A robot joint turns about a hollow reducer, and its cables pass through the middle. This part separates the cables from the grease and turns with the reducer's output. Levels run from the output's face, inward.

- Output: recess Ø96, 9 deep, with three M4 threads on Ø85 in its floor. An O-ring lies in a Ø75.8 step of that floor and must be covered.
- Nothing, screw heads included, may stand out beyond the face.
- It passes a Ø62 bore that turns at another speed.
- A lip seal for a 58 shaft sits in the fixed housing from 107 to 115 and needs a true-running, hard-wearing surface.
- A cable bundle 48 across passes, guarded at both ends by push-in bushes 1.5 thick with lips 3 high. The far lip must end before 132.
- Up to 30°/s, half a turn each way. Only seal drag and cable friction load it.
- 240 a year.

The seal fixes the outside at 58. The bundle and its bushes need 48 + 3 = 51, so the bore is 52 and the wall 3, ample for seal drag. Outside the tube, 2 mm stay free to the Ø62 bore.

I turn it from hollow C45 bar, with seal land, flange rim and the flange's seat on the recess floor in one chucking, as rim and seat locate the tube and the land must run true to them. The chuck holds spare length beyond the flange, which is then parted off. Nickel, 8 µm thick, keeps rust off the land.

The flange centres the tube. It is turned to 95.92, which leaves about 0.06 of play in the Ø96 recess after plating. It covers the O-ring and takes three 4.5 holes on Ø85. At 4 thick it ends 5 below the output's face, so M4 cap heads, 4 high, stay 1 below it.

The far end is at 128. With the bush's lip that makes 131, inside the limit. Both ends of the bore have 1 mm chamfers to start the bushes.

The part in build123d (millimetres):

```python
"""Cable tube."""

from math import cos, dist, radians, sin
from typing import NamedTuple
from build123d import *

PITCH = {3: 0.5, 4: 0.7, 5: 0.8, 6: 1, 8: 1.25, 10: 1.5, 12: 1.75, 16: 2, 20: 2.5}
TAP_DRILL = {3: 2.5, 4: 3.3, 5: 4.2, 6: 5, 8: 6.8, 10: 8.5, 12: 10.2, 20: 17.5}
CLEARANCE = {3: 3.4, 4: 4.5, 5: 5.5, 6: 6.6, 8: 9, 10: 11, 12: 13.5, 16: 17.5, 20: 22}
COUNTERBORE = {4: 9, 5: 11, 6: 11, 8: 15, 10: 20, 12: 22, 20: 36}
FIT = 0.04  # play of a pilot in its seat, and of a dowel between the flanks of its slot
LEAD_IN = 0.5
ABOVE = Align.CENTER, Align.CENTER, Align.MIN
CENTRE = ((0, 0),)


def polar(r, *angles):
    return tuple((r * cos(radians(a)), r * sin(radians(a))) for a in angles)


def circle_of(count, d, first=0):
    return polar(d / 2, *(first + 360 * k / count for k in range(count)))


class Holes(NamedTuple):
    """Round features from one level of a plane to another: drill, flat (counterbore), sink (countersunk), ream, bore (seat), tap (blind) or thread (through)."""
    plane: Plane
    spots: tuple
    d: float
    start: float
    end: float
    kind: str = "drill"

    @property
    def way(self):
        return 1 if self.end > self.start else -1

    @property
    def pilot_end(self):
        return self.end + self.way * 2 * PITCH[self.d]


class Pocket(NamedTuple):
    """An outline that is cleared from one level of a plane down to another."""
    plane: Plane
    outline: Sketch
    start: float
    end: float


class Bolts(NamedTuple):
    """Screws whose heads bear at one level, and which enter their threads at another."""
    plane: Plane
    spots: tuple
    size: int
    length: int
    head: float
    face: float
    kind: str = "Screw"
    stud: int = 0  # the way in of a spacer, whose shoulder bears on the face itself

    @property
    def way(self):
        return self.stud or (1 if self.face > self.head else -1)

    def on(self, plane):
        return self._replace(plane=plane)

    def clear(self, end=None):
        return Holes(self.plane, self.spots, CLEARANCE[self.size], self.head, self.face if end is None else end)

    def sunk(self, start):
        return Holes(self.plane, self.spots, COUNTERBORE[self.size], start, self.head, "flat")

    def tapped(self, through=None):
        if through is not None:
            return Holes(self.plane, self.spots, self.size, self.face, through, "thread")
        return Holes(self.plane, self.spots, self.size, self.face, self.head + self.way * (self.length + 1.6 * PITCH[self.size]), "tap")


def rod(plane, d, start, end, spots=CENTRE, end_d=None, mode=Mode.ADD):
    """Cylinders or cones from one level of a plane to another."""
    low, high = (d, end_d or d) if end > start else (end_d or d, d)
    with Locations(plane.offset(min(start, end))), Locations(*spots):
        if low == high:
            Cylinder(low / 2, abs(end - start), align=ABOVE, mode=mode)
        else:
            Cone(low / 2, high / 2, abs(end - start), align=ABOVE, mode=mode)


def drawn(plane, outline, start, end, taper=0):
    """The solids of an outline drawn from one level of a plane to another, narrowing by its draft."""
    faces = [plane.offset(start).location * (face if face.normal_at().Z * (end - start) > 0 else -face) for face in outline.faces()]
    way = plane.z_dir * (end - start)
    return [Solid.extrude_taper(face, way, taper) if taper else Solid.extrude(face, way) for face in faces]


def prism(plane, outline, start, end, taper=0, mode=Mode.ADD):
    add(drawn(plane, outline, start, end, taper), mode=mode)


def machine(*features):
    """Cuts pockets and holes into the part that is being built."""
    for cut in features:
        if isinstance(cut, Pocket):
            prism(*cut, mode=Mode.SUBTRACT)
            continue
        if cut.kind == "sink":
            rod(cut.plane, 2 * cut.d + 1, cut.start - cut.way / 2, cut.start + cut.way * cut.d / 2, cut.spots, cut.d, Mode.SUBTRACT)
        rod(cut.plane, cut.d, cut.start, cut.end, cut.spots, mode=Mode.SUBTRACT)
        if cut.kind == "tap":
            rod(cut.plane, TAP_DRILL[cut.d], cut.end, cut.pilot_end, cut.spots, mode=Mode.SUBTRACT)
        if cut.kind == "bore":
            rod(cut.plane, cut.d + 2 * LEAD_IN, cut.start, cut.start + cut.way * LEAD_IN, cut.spots, cut.d, Mode.SUBTRACT)


def profile(*points):
    """A half section (r, z); a third number chamfers that corner."""
    line = []
    for before, (r, z, *chamfered), after in zip(points[-1:] + points[:-1], points, points[1:] + points[:1]):
        for other in (before, after) if chamfered else ():
            t = chamfered[0] / dist((r, z), other[:2])
            line.append((r + (other[0] - r) * t, z + (other[1] - z) * t))
        line += [] if chamfered else [(r, z)]
    return tuple(line)


def spin(section, mode=Mode.ADD):
    """Revolves a half section about z."""
    revolve(Face(Wire.make_polygon([(r, 0, z) for r, z in section])), Axis.Z, mode=mode)


BIG_MOTOR_Z = 125
TUBE_BOLTS = Bolts(Plane.XY, circle_of(3, 85, 60), 4, 12, 5, 9)
TUBE_RECESS = 96  # in the output; it centres the cable tube's flange, so that the tube runs true in its lip seal
TUBE_D, TUBE_BORE, TUBE_END = 58, 52, BIG_MOTOR_Z + 3
TUBE_PILOT = TUBE_RECESS - 2 * FIT  # with room for its nickel
CABLE_TUBE = profile((TUBE_BORE / 2, TUBE_BOLTS.head, 1), (TUBE_PILOT / 2, TUBE_BOLTS.head, LEAD_IN), (TUBE_PILOT / 2, TUBE_BOLTS.face, LEAD_IN), (TUBE_D / 2, TUBE_BOLTS.face),
                     (TUBE_D / 2, TUBE_END, 1), (TUBE_BORE / 2, TUBE_END, 1))

with BuildPart() as tube:
    spin(CABLE_TUBE)
    machine(TUBE_BOLTS.clear())

result = tube.part
```
